To spread its jet, a spray nozzle is led round a small cone, and this part does the leading. Measured from the face of a hydraulic motor, a 16 mm shaft with a 5 mm key reaches out 28 mm, and the spigot round it 5 mm. The part turns in a 63 mm bore. A ball bearing of 60 mm bore lies between 45 and 58 mm and supports the part. The nozzle carrier ends in a spherical bearing, 26 mm outside and 9 mm wide, whose centre must circle at 11.5 mm from the axis, 55.4 mm from the face. It pushes sideways with up to 1.8 kN at 60 rpm, and the motor's small shaft should carry torque only. 20 a year.

A slim crank with an overhung pin would bend the motor's shaft. I sink the spherical bearing into a thick, short body instead, so that its centre, at 55.4 mm, lies within the width of the ball bearing round it. The side force goes nearly straight through. It acts 3.9 mm from the bearing's middle, which leaves a couple of 1.8 kN × 3.9 mm = 7 N m. Over the 34 mm from there to the middle of the shaft's grip, that would be about 0.2 kN of side load on the shaft, which should have none. So a second ball bearing of the same size lies behind the first, 32 to 45 mm from the motor's face. Over the 13 mm between their middles, the couple puts 0.54 kN on the second and as much more on the first, 2.3 kN in all. The shaft is left with its torque, 1.8 kN × 11.5 mm = 21 N m.

The body is turned from C45: 58 mm at the motor end, a 60 mm seat, 26 mm long, for the two ball bearings, and a 65 mm collar that stops them. It is 53.4 mm long. I ask the housing's designer to bore the bearings' 85 mm seat 13 mm deeper, to 32 mm from the motor's face, and to open the 63 mm bore to 72 mm for 1 mm behind it, or its edge would rub on the inner ring.

The eccentric pocket is bored on the mill, 9.5 mm deep and 0.04 mm under size, so the spherical bearing presses in. About 5.5 mm of wall remains on its thin side. A 22 mm relief, 4 mm deeper, gives the carrier's end room to tilt. The 16 mm socket is 30 mm deep, 9 mm more than the shaft enters, so the shaft can't bottom.

The keyway ends 22 mm deep, inside the socket, where a slotting tool couldn't run out. So the socket has a groove there, 22 mm across and 4 mm wide; the keyway's corners lie on 21.2 mm.

The spherical bearing, steel on steel, turns on its ball at 60 rpm, and would soon wear without fresh grease. The front face takes a 90 degree M6 grease nipple, 20 mm from the axis and opposite the pocket, that points outward: the carrier's plate passes about 20 mm in front of the face, too near for a grease gun on a straight one. The nipple's hole is 10 mm deep. A 3 mm hole, drilled from the ball bearing's seat, crosses it 8 mm below the face and rises to the pocket's wall, 5 mm below the face, where the spherical bearing has its grease groove. The first ball bearing's inner ring closes the outer end. The nipple is to be greased every shift.

The part in build123d (millimetres):

```python
"""Wobble crank. z = 0 is its motor end, 7 mm out from the motor's face; z runs away from the motor."""

from math import cos, radians, sin
from build123d import *

PRESS = 0.04
HEAD_MOTOR = dict(d=60, long=112, pilot=63, bolts=80, hole=9, shaft=16, reach=28, key=5, key_end=27)
GIMBAL, CONE, CRANK_REACH = (264, 360, -54), 4, 165  # wobble
THROW = CRANK_REACH * sin(radians(CONE))
WOBBLE_FACE = 140
CRANK_D, CRANK_FROM, BALL_BEARING = 58, 147, (15, 26, 12, 9, 22)  # GE 15: d, D, B, C, sphere
CRANK_LENGTH = round(GIMBAL[1] - CRANK_REACH * cos(radians(CONE)) + 5 - CRANK_FROM, 1)
WOBBLE_BLOCK, CRANK_BEARING = (50, 104, 58), (60, 85, 13)  # toward the nozzle, high, long; 61912: d, D, B
ON_FLOOR = (Align.CENTER, Align.CENTER, Align.MIN)
CUT = Mode.SUBTRACT


def rod(d, start, end, places=((0, 0),), plane=Plane.XY, mode=Mode.ADD):
    """Round bosses or bores in the open part, along the plane's normal."""
    with Locations(*[plane.location * Pos(x, y, min(start, end)) for x, y in places]):
        Cylinder(d / 2, abs(end - start), align=ON_FLOOR, mode=mode)


def bore(d, start, end, places=((0, 0),), plane=Plane.XY):
    rod(d, start, end, places, plane, CUT)


def block(x, y, z, radius=0, mode=Mode.ADD):
    """A block between limits in the open part, its upright edges rounded."""
    with BuildSketch(Plane.XY.offset(z[0])) as plan:
        with Locations((sum(x) / 2, sum(y) / 2)):
            RectangleRounded(x[1] - x[0], y[1] - y[0], radius) if radius else Rectangle(x[1] - x[0], y[1] - y[0])
    extrude(plan.sketch, z[1] - z[0], mode=mode)


def spin(profile, mode=Mode.ADD, plane=Plane.XY):
    """A half section of (r, z), revolved about the plane's normal in the open part."""
    with BuildSketch(Plane(plane.origin, plane.x_dir, -plane.y_dir)) as half:
        Polygon(*profile, align=None)
    revolve(half.sketch, Axis(plane.origin, plane.z_dir), mode=mode)


BALL_SEAT = BALL_BEARING[1] - PRESS
CRANK_SOCKET, CRANK_POCKET, CRANK_RELIEF, CRANK_COLLAR = 30, 9.5, 4, 65
KEYWAY_DEPTH, SOCKET_KEY_TOP, CRANK_SHOULDER = 22, HEAD_MOTOR["shaft"] / 2 + 2.3, WOBBLE_FACE + WOBBLE_BLOCK[2] - CRANK_FROM
CRANK_LAND = ((CRANK_BEARING[0] + PRESS / 2) / 2, CRANK_SHOULDER - 2 * CRANK_BEARING[2])  # two bearings, side by side
KEYWAY_GROOVE = (22, 4)  # across, wide: the slotting tool runs out in it
NIPPLE_X, NIPPLE_HOLE, POCKET_WALL = -20, 10, THROW - BALL_SEAT / 2  # the nipple stands opposite the pocket; its hole's depth; the wall's x
GREASE_WAY = (3, 8, 5)  # across; below the front face at the nipple's hole, and at the pocket's wall
CRANK = [(0, 0), (CRANK_D / 2 - 1, 0), (CRANK_D / 2, 1), (CRANK_D / 2, CRANK_LAND[1] - 3), CRANK_LAND, (CRANK_LAND[0], CRANK_SHOULDER),
         (CRANK_COLLAR / 2, CRANK_SHOULDER), (CRANK_COLLAR / 2, CRANK_LENGTH - 0.5), (CRANK_COLLAR / 2 - 0.5, CRANK_LENGTH), (0, CRANK_LENGTH)]

with BuildPart() as crank:
    spin(CRANK)
    bore(HEAD_MOTOR["shaft"], 0, CRANK_SOCKET)
    block((0, SOCKET_KEY_TOP), (-HEAD_MOTOR["key"] / 2, HEAD_MOTOR["key"] / 2), (0, KEYWAY_DEPTH), mode=CUT)
    bore(KEYWAY_GROOVE[0], KEYWAY_DEPTH, KEYWAY_DEPTH + KEYWAY_GROOVE[1])
    bore(BALL_SEAT, CRANK_LENGTH - CRANK_POCKET, CRANK_LENGTH, [(THROW, 0)])
    bore(BALL_BEARING[4], CRANK_LENGTH - CRANK_POCKET - CRANK_RELIEF, CRANK_LENGTH, [(THROW, 0)])
    bore(6, CRANK_LENGTH - NIPPLE_HOLE, CRANK_LENGTH, [(NIPPLE_X, 0)])  # M6
    # The grease way, from the pocket's wall out through the bearing's seat
    bore(GREASE_WAY[0], -1, CRANK_BEARING[0] / 2, plane=Plane((POCKET_WALL, 0, CRANK_LENGTH - GREASE_WAY[2]), z_dir=(NIPPLE_X - POCKET_WALL, 0, GREASE_WAY[2] - GREASE_WAY[1])))

result = crank.part
```
